In a benchtop chiller a fan pulls air through a finned condenser. This part makes the air pass the fins instead of slipping round them. Distances run back from the rear face of the bulkhead that the condenser is screwed to; heights run from the fan's axis, which is also the condenser's middle.

- Fins: 6 to 62 mm back, ±112 high.
- End plates: outer faces 236.6 mm apart, ±113 high, each with M4 nuts 72 mm back at ±80.
- Tube bends stick out of both end plates as far as 53 mm back.
- Fan wheel: 199 mm across, 82 to 117 mm back. Its motor starts at 126.
- The cabinet's floor is 135 mm below the axis.
- It comes on from behind, once the tubes are in.
- The fan shakes it lightly; there is no other load.
- Make 3,000 a year.

This is a light duct with a round mouth, so 1.2 mm DC01 steel, cut, bent and powder-coated, does it in one piece.

The back plate stands 114 mm behind the bulkhead, so the wheel reaches just through its 208 mm opening, which leaves at least 4.5 mm round the blades. A tighter gap would leak less, but the motor and this part are located separately and their errors add up.

The top and floor run forward to within 0.3 mm of the bulkhead and pass 1.3 mm from the fins, which shuts the short cuts above and below, but for two small slots in the top. The top ends in a 9 mm upturned lip that stiffens its edge. The sides begin only 64 mm back, behind the tube bends; ahead of that the end plates do the closing. They fit over the plates' outer faces and take four screws from the sides.

The part in build123d (millimetres):

```python
"""Shroud. x runs back, and the bulkhead's rear face is at x = BACK, 45.8 mm behind the origin; z = 0 is the fan's axis."""

from build123d import *

X = Vector(1, 0, 0)
Y = Vector(0, 1, 0)
Z = Vector(0, 0, 1)
SIDES, CUT, UP = (-1, 1), Mode.SUBTRACT, (Align.CENTER, Align.CENTER, Align.MIN)
T = 1.2
R = 2
BEND = R + T
BULK = 44.6
BACK = BULK + T
COIL_X = 80
TUBE_PITCH = 28
TUBE_LEVELS = 8
FIN = 0.15
FIN_PITCH = 3
FINS = 79
COIL_HW = ((FINS - 1) * FIN_PITCH + FIN) / 2
COIL_H = TUBE_PITCH * TUBE_LEVELS / 2 + 1
SHROUD_X = 160
SHROUD_SCREW = (118, 80)
ORIFICE = 208


def toward(at, way, x=None):
    return Location(Plane(Vector(at), x_dir=x, z_dir=Vector(way)))


def rods(d, length, way, *places, mode=Mode.ADD):
    with Locations(*[toward(p, way) for p in places]):
        Cylinder(d / 2, length, align=UP, mode=mode)


def holes(d, depth, way, *places):
    rods(d, depth, way, *places, mode=CUT)


def pads(plane, w, h, r, depth, *places, mode=Mode.ADD):
    """Rectangles with corners of radius r, or slots if r is half their width."""
    with BuildSketch(plane) as s, Locations(*places):
        if r == min(w, h) / 2:
            SlotOverall(max(w, h), 2 * r, rotation=90 * (h > w))
        else:
            RectangleRounded(w, h, r) if r else Rectangle(w, h)
    extrude(s.sketch, depth, mode=mode)


def rounded(p, radii):
    """Lines through the points p, with a radius at each corner."""
    at = p[0]
    for a, b, c, r in zip(p, p[1:], p[2:], radii):
        u, v = (b - a).normalized(), (c - b).normalized()
        back = r * (u - v).length / (u + v).length
        Line(at, b - u * back)
        TangentArc(b - u * back, at := b + v * back, tangent=u)
    Line(at, p[-1])


def bent(plane, corners, span, t=T, r=R):
    """A bent strip from the corners of one of its faces; the sheet lies to their left."""
    p = [Vector(c) for c in corners]
    left = [Z.cross(b - a).normalized() for a, b in zip(p, p[1:])]
    other = [c + (m + n) * (t / (1 + m.dot(n))) for c, m, n in zip(p, left[:1] + left, left + left[-1:])]
    radii = [r + t * (m.cross(n).Z > 0) for m, n in zip(left, left[1:])]
    with BuildSketch(plane.offset(min(span))) as s:
        with BuildLine():
            rounded(p, radii)
            rounded(other, [2 * r + t - q for q in radii])
            Line(p[0], other[0])
            Line(p[-1], other[-1])
        make_face()
    extrude(s.sketch, abs(span[1] - span[0]), dir=plane.z_dir)


w, h, x = COIL_HW + 2 * T, COIL_H + T + 0.3, COIL_X + TUBE_PITCH + 2
with BuildPart() as p:
    bent(Plane.XY, [(x, -w), (SHROUD_X, -w), (SHROUD_X, w), (x, w)], (BEND - h, h - BEND))
    bent(Plane.XZ, [(BACK + 0.3, -h), (SHROUD_X, -h), (SHROUD_X, h), (BACK + T + 0.3, h), (BACK + T + 0.3, h + 9)], (BEND - w, w - BEND))
    holes(ORIFICE, T, -X, (SHROUD_X, 0, 0))
    for length, width, y in ((39, 3, 79), (16, 9, 77)):
        pads(Plane.XY.offset(h), length, width, 0, -T, *[(COIL_X, s * y) for s in SIDES], mode=CUT)
    holes(4.8, 2 * w, Y, *[(SHROUD_SCREW[0], -w, s * SHROUD_SCREW[1]) for s in SIDES])

result = p.part
```
